Design the moving handle of a hand rivet gun, which swings 28° and pulls a sliding chuck rearward with 4 kN. The datum is the pivot, a 5.95 mm pin, with the handles shut. The chuck's axis runs 10.8 mm above it. The chuck has a recess on each side, with floors 12 mm apart and end faces 6.15 mm ahead of and 12.15 mm behind the pivot. A collar 19.6 mm across follows behind the recess, flattened to 15.4 mm high so that it clears the pin. The recess's rear face is upright for 7.5 mm, centred on the chuck's axis, and slopes rearward at 45° above and below that. Opening must push the chuck 6.1 mm forward.

The head leaves 20.5 mm between its walls, and its roof is 19 mm above the pivot. The hand pushes with up to 400 N, 190 mm below the pivot, through a rubber grip. The fixed handle's grip reaches 21 mm behind the pivot, and about 10 mm must stay free between the grips. A 2.2 mm spring leg presses rearward on the lever, 61 mm below and 23 mm behind the pivot. The spring's coil is 14.2 mm across, centred 17.7 mm below and 2.6 mm ahead of the pivot, and lies partly in line with one side of the lever. The whole tool may weigh 600 g. Yearly need: 50,000.

A channel is stiff for its weight, leaves room inside for the spring's leg, and gives two flanges that can straddle the chuck. It is pressed from 2.5 mm C45 strip into a channel 19 mm wide, then hardened and painted with fork and pivot masked.

The flanges end in a fork centred 13 mm above the pivot: 13 × sin 28° gives the 6.1 mm of travel. Its pulling face has a radius of 12 mm and its return face 6 mm, about that same centre, so the fork fills 18 of the recess's 18.3 mm at every angle. The neck below has 5.5 mm radii, because the full pull bends it there and the collar leaves no room for more width.

Both 6.1 mm pivot holes are reamed in line after forming. Further down the channel cranks rearward to make the gap between the grips. Three notches, 0.7 mm deep, in the flange edges let the rubber swell in and hold.

CAD program (FreeCAD, mm):

```python
"""Lever, with the handles shut. The origin is on the chuck's axis, 10.8 mm above the pivot; x points rearward and y up."""

from math import radians, sin, tan

import FreeCAD as App
import Part
from FreeCAD import Vector

PIVOT = (0, -10.8)
SWING = 28
FORK_ARM = 13
PULL_R = 12
RETURN_R = 6
FORK = (PIVOT[0], PIVOT[1] + FORK_ARM)
HEAD_TOP = 10.5
BARBS, BARB_H, BARB_L = (-188, -196, -204), 0.7, 6  # notches in the flange edges, to keep the grip on
LEVER_T, LEVER_W, LEVER_R, LEVER_HOLE, LEVER_END = 2.5, 19, 7, 6.1, -235
LEVER_BACK = [(19, 20), (19, -56.5, 80), (43.7, -103.5, 36), (43.7, -250)]
LEVER_EDGE = [(5.4, -24.4, 8), (6, -52, 70), (30.8, -104, 36), (34.6, -146, 100), (35.4, LEVER_END, 3)]
LEVER_EYE, LEVER_TOP, LEVER_TOP_SLOPE = [(-3, -2.8), (-9, -9, 5), (-9, -15.2, 7)], -6.4, SWING + 5
FORK_TOP, FORK_TOP_SLOPE, FORK_CORNER, NECK_R = 6.2, 9, 1.2, 5.5


def outline(corners, height):
    """A plate through the corners, rounded at those that have a radius, with its mid-plane on z = 0."""
    points = [Vector(c[0], c[1], -height / 2) for c in corners]
    arcs = []
    for i, corner in enumerate(corners):
        point = points[i]
        if len(corner) == 2:
            arcs.append((point, None, point))
            continue
        radius = corner[2]
        back = (points[i - 1] - point).normalize()
        ahead = (points[(i + 1) % len(points)] - point).normalize()
        half = back.getAngle(ahead) / 2
        reach = radius / tan(half)
        middle = point + (back + ahead).normalize() * (radius / sin(half) - radius)
        arcs.append((point + back * reach, middle, point + ahead * reach))

    edges = []
    for i, (start, middle, end) in enumerate(arcs):
        edges.append(Part.makeLine(arcs[i - 1][2], start))
        if middle is not None:
            edges.append(Part.Arc(start, middle, end).toShape())
    return Part.Face(Part.Wire(edges)).extrude(Vector(0, 0, height))


def barb(start, end, y, run):
    """A saw tooth on the edge from start to end: steep at y, and running out over run."""
    x = start[0] + (end[0] - start[0]) * (y - start[1]) / (end[1] - start[1])
    tooth = [(-2, 0), (BARB_H, 0), (BARB_H, run / 8), (-1.2, run), (-2, run)]
    return outline([(x + out, y + along) for out, along in tooth], 2 * LEVER_W)


def channel():
    """The lever's sides and back, open at the front and at both ends."""
    form = outline([*LEVER_BACK, (-20, LEVER_BACK[-1][1]), (-20, LEVER_BACK[0][1])], LEVER_W)

    def is_corner(edge):
        c = edge.CenterOfMass
        return abs(c.z) > 1 and c.x > 0 and LEVER_END < c.y < HEAD_TOP

    form = form.makeFillet(LEVER_R, [e for e in form.Edges if is_corner(e)]).Solids[0]
    faces = form.Faces
    front = min(faces, key=lambda f: f.CenterOfMass.x)
    upper = max(faces, key=lambda f: f.CenterOfMass.y)
    lower = min(faces, key=lambda f: f.CenterOfMass.y)
    return form.makeThickness([front, upper, lower], -LEVER_T, 1e-4, True)


def upright_edges(shape):
    """The edges that run through the whole thickness of a plate."""
    return [e for e in shape.Edges if e.BoundBox.ZLength > LEVER_W]


def lever_side():
    """The flanges' outline: the fork with its pulling and its return face, a neck that clears the collar, the eye and the long edge."""
    top = Part.makeBox(
        3 * PULL_R, PULL_R, 3 * LEVER_W, Vector(-1.5 * PULL_R, 0, -1.5 * LEVER_W)
    )
    top.rotate(Vector(0, 0, 0), Vector(0, 0, 1), -FORK_TOP_SLOPE)
    top.translate(Vector(FORK[0], FORK_TOP, 0))

    centre = Vector(*FORK, -LEVER_W)
    start, end = centre + Vector(0, -PULL_R, 0), centre + Vector(0, PULL_R, 0)
    arc = Part.Arc(start, centre + Vector(PULL_R, 0, 0), end).toShape()
    side = Part.Face(Part.Wire([arc, Part.makeLine(end, start)])).extrude(Vector(0, 0, 2 * LEVER_W))
    side = side.fuse(Part.makeCylinder(RETURN_R, 2 * LEVER_W, centre)).removeSplitter()
    side = side.cut(top).removeSplitter()
    side = side.makeFillet(
        FORK_CORNER, [e for e in upright_edges(side) if e.CenterOfMass.y > FORK[1] + 1]
    )
    side = side.fuse(
        outline(
            [
                *LEVER_EYE,
                *LEVER_EDGE,
                (60, LEVER_END),
                (60, LEVER_TOP - 60 * tan(radians(LEVER_TOP_SLOPE))),
                (0, LEVER_TOP),
                FORK,
            ],
            2 * LEVER_W,
        )
    ).removeSplitter()
    for neck in (LEVER_EYE[0], (PULL_R / 2, LEVER_TOP)):
        point = Vector(*neck, 0)
        edge = min(upright_edges(side), key=lambda e: e.CenterOfMass.distanceToPoint(point))
        side = side.makeFillet(NECK_R, [edge])
    return side


lever = channel().common(lever_side())
lever = lever.cut(Part.makeCylinder(LEVER_HOLE / 2, 2 * LEVER_W, Vector(*PIVOT, -LEVER_W)))
for y in BARBS:  # notches that the grip swells into
    lever = lever.cut(barb(*LEVER_EDGE[-2:], y, BARB_L))

result = lever.removeSplitter()
Part.show(result)
```
